Grippers bolt to this piece, the rotating end of a robot arm, through the standard ISO 9409-1-125-6-M10 face: 160 mm outside, an 80 mm centring bore, six M10 on a 125 circle and a 10 mm dowel hole. Behind, 30 mm from that face, it bolts to a reducer output with a 36 mm spigot, 6 mm high, and ten M8 threads on a 62 circle; the reducer's fixed body, 126 mm across, and its shaft seal begin 5 mm further back. It transmits up to 940 Nm of twist and 0.46 kNm of bending, works in wood dust, must hold an M10 × 1 zeroing cartridge that feels a notch in the fixed body (24 mm long from the body's front end, and in line with the dowel hole when the joint stands at zero), and is needed 120 times a year.

Ten M8 screws of grade 12.9 carry 10 × 29.5 kN × 0.15 × 0.031 m = 1.4 kNm by friction, above the 940 Nm peak. Bending adds about 4 × 460/(10 × 0.062) = 3 kN to one screw.

The screws go in from the front. Their heads are sunk 17 mm, which leaves 13 mm of steel under them and keeps the tool face free.

The M10 threads are 19 mm deep. They are used at every gripper change, so I choose tempered 42CrMo4, turned from bar in one piece.

At the back a skirt reaches 20 mm to the rear, 15 mm of it over the reducer's body with 2 mm of clearance. It shields the shaft seal from chips and flying dust, though fine dust can still drift in through the open gap. Its 15 mm wall carries the zeroing cartridge. The centring bore is 8 mm deep.

The model, in build123d:

```python
"""Tool flange."""

import math
from dataclasses import dataclass
from build123d import *

HAND = 215                            # wrist centre to the tool flange
PITCH = {3: 0.5, 4: 0.7, 5: 0.8, 6: 1, 8: 1.25, 10: 1.5, 12: 1.75, 16: 2, 20: 2.5, 24: 3}
CLEAR = {3: 3.4, 4: 4.5, 5: 5.5, 6: 6.6, 8: 9, 10: 11, 12: 13.5, 16: 17.5, 20: 22, 24: 25}
HEAD = {3: 5.5, 4: 7, 5: 8.5, 6: 10, 8: 13, 10: 16, 12: 18, 16: 24, 20: 30}   # ISO 4762 heads
LEAD = 1                              # lead-in chamfer of seats and spigots
GAUGE = (10, 1, 15.5)                 # zeroing cartridge: thread, pitch, from its seat to the tip of its pin at rest


@dataclass(frozen=True)
class Holes:
    """A pattern of holes in a face; the plane's z points out of the metal. A tapped hole has a pitch, and depth is its thread."""
    plane: Plane
    at: tuple
    d: float
    depth: float
    pitch: float = 0
    through: bool = False
    sink: tuple = (0, 0)              # counterbore: diameter, depth
    reamed: bool = False
    pointed: bool = False             # the drill's point is drawn, where it breaks out

    @property
    def drill(self):
        return round((self.d - self.pitch) * 20 + 0.1) / 20

    @property
    def drilled(self):
        return self.depth + (0 if self.through else 3 * self.pitch)

    @property
    def places(self):
        return [self.plane.location * Pos(u, v) for u, v in self.at]


def ring(pcd, count, start=0.0):
    return tuple(polar(pcd / 2, start + k * 360 / count) for k in range(count))


def polar(r, angle):
    return (r * math.cos(math.radians(angle)), r * math.sin(math.radians(angle)))


def tapped(plane, at, m, depth, through=False, **more):
    return Holes(plane, tuple(at), m, depth, PITCH[m], through, **more)


def cleared(plane, at, m, depth, sunk=0):
    return Holes(plane, tuple(at), CLEAR[m], depth, through=True, sink=(HEAD[m] + 2, sunk) if sunk else (0, 0))


def gauge_hole(plane, wall):
    return Holes(plane, ((0, 0),), GAUGE[0], wall, GAUGE[1], True)


def radial(plane, r, angle, z=0.0):
    """The plane that looks outward at a radius and an angle about another plane's z."""
    return Plane(plane.from_local_coords((*polar(r, angle), z)), x_dir=plane.z_dir, z_dir=plane.from_local_coords((*polar(1, angle), 0)) - plane.origin)


def stepped(start, outside, inside=(), edge=0.5):
    """The outline of a turned piece. outside and inside: (diameter, up to height) from start on; every corner that stands out is chamfered."""
    def side(steps):
        heights = [start, *(z for _, z in steps)]
        return [p for (d, z), before in zip(steps, heights) for p in ((d / 2, before), (d / 2, z))]
    points, out = side(outside) + side(inside or [(0, outside[-1][1])])[::-1], []
    for before, p, after in zip(points[-1:] + points, points, points[1:] + points[:1]):
        a, b = Vector(before) - p, Vector(after) - p
        size = min(edge, 0.3 * a.length, 0.3 * b.length)
        convex = a.cross(b).Z < 0 and p[0] > 0
        out += [(round(q.X, 3), round(q.Y, 3)) for q in (a.normalized() * size + p, b.normalized() * size + p)] if convex else [p]
    return out


def spun(profile, plane=Plane.XY):
    """The solid that a closed (radius, height) outline sweeps about the plane's z."""
    points = [p for k, p in enumerate(profile) if p != profile[k - 1]]
    return Solid.revolve(Face(Wire.make_polygon([(r, 0, z) for r, z in points])), 360, Axis.Z).moved(plane.location)


def turn(profile, plane=Plane.XY, mode=Mode.ADD):
    """Feature: a revolved outline."""
    add(spun(profile, plane), mode=mode)


def drill(*patterns):
    """Feature: hole patterns."""
    tools = []
    for h in patterns:
        rim, floor = h.sink[0] / 2 or h.d / 2, -h.sink[1]
        outline = [(0, 0), (rim, 0), (rim, floor), (h.d / 2, floor), (h.d / 2, -h.depth)]
        if h.drilled > h.depth:
            outline += [(h.drill / 2, -h.depth), (h.drill / 2, -h.drilled)]
        tool = spun(outline + [(0, -h.drilled - 0.3 * h.d * h.pointed)])
        tools += [tool.moved(place) for place in h.places]
    add(tools, mode=Mode.SUBTRACT)


@dataclass(frozen=True)
class Reducer:
    """A two-stage cycloidal reducer; z = 0 is the back of its case flange and the output looks to +z."""
    name: str
    ratio: float
    d: float                          # case flange
    pilot: float                      # case body
    back: float
    flange: float
    front: float
    out: float                        # the carrier's face
    carrier: float
    spigot: float                     # centring on the carrier's face
    bore: float                       # for the input gear
    case_bolts: tuple                 # bolt circle, count, thread
    carrier_bolts: tuple
    through_bolted: bool              # the carrier's screws pass through it from behind
    kg: float
    gear_kg: float                    # its input gear

    @property
    def case_ring(self):
        pcd, count, _ = self.case_bolts
        return ring(pcd, count, 180 / count) if count else tuple(polar(pcd / 2, side + a) for side in (90, 270) for a in (-28, -10, 10, 28))

    @property
    def carrier_ring(self):
        return ring(*self.carrier_bolts[:2], 180 / self.carrier_bolts[1])


R1 = Reducer("hollow cycloidal reducer 4900 Nm 63:1", 63, 470, 410, 45, 30, 40, 50, 340, 164, 124, (440, 20, 12), (270, 12, 16), False, 88, 4)
R2 = Reducer("cycloidal reducer 7000 Nm 256:1", 256, 396, 340, 32, 30, 85, 105, 290, 100, 56, (368, 16, 12), (216, 12, 16), False, 84, 1.5)
R3 = Reducer("cycloidal reducer 4900 Nm 240:1", 240, 326, 274, 16, 28, 78, 95, 230, 100, 56, (300, 16, 12), (172, 12, 16), False, 46, 4.8)
R4 = Reducer("hollow cycloidal reducer 1000 Nm 58:1", 58, 240, 192, 24, 46, 46, 50, 160, 94, 50, (216, 0, 10), (120, 8, 10), True, 18, 0.65)
R5 = Reducer("cycloidal reducer 800 Nm 58:1", 58, 172, 140, 6, 12, 58, 64, 116, 50, 25, (156, 8, 8), (82, 8, 8), True, 7.5, 0.2)
R6 = Reducer("cycloidal reducer 500 Nm 40:1", 40, 156, 126, 20, 14, 60, 65, 104, 36, 25, (142, 12, 6), (62, 10, 8), False, 7, 0.55)
SPIGOT = 6                            # of the centring spigot on a reducer's carrier
ZERO_NOTCH = {R1: 144, R2: 0, R3: 90, R4: 0, R5: 270, R6: 90}              # its angle on the case


def make_turned(profile, *holes):
    """A plain piece of revolution."""
    with BuildPart() as piece:
        turn(profile)
        if holes:
            drill(*holes)
    return piece.part


A6_X = 120
FLANGE_T = HAND - A6_X - R6.out       # ISO 9409-1-125-6-M10: outside 160 h8, centring bore 80 H7
ISO_RING, ISO_DOWEL, ISO_BORE, ISO_D = ring(125, 6), ((0, 62.5),), 80, 160
FLANGE_SKIRT = 20                     # it reaches back over the reducer's seal, and carries A6's zeroing cartridge
TOOL_FLANGE = stepped(-FLANGE_T - FLANGE_SKIRT, [(ISO_D, 0)], [(R6.pilot + 4, -FLANGE_T), (R6.spigot, SPIGOT + 1 - FLANGE_T), (20, -8), (ISO_BORE, 0)], LEAD)
FLANGE_HOLES = [cleared(Plane.XY, R6.carrier_ring, 8, FLANGE_T, 17), tapped(Plane.XY, ISO_RING, 10, 19), Holes(Plane.XY, ISO_DOWEL, 10, 12, reamed=True)]
A6_GAUGE = gauge_hole(radial(Plane.XY, ISO_D / 2, ZERO_NOTCH[R6], -FLANGE_T - 11), (ISO_D - R6.pilot) / 2 - 1)

result = make_turned(TOOL_FLANGE, *FLANGE_HOLES, A6_GAUGE)
```
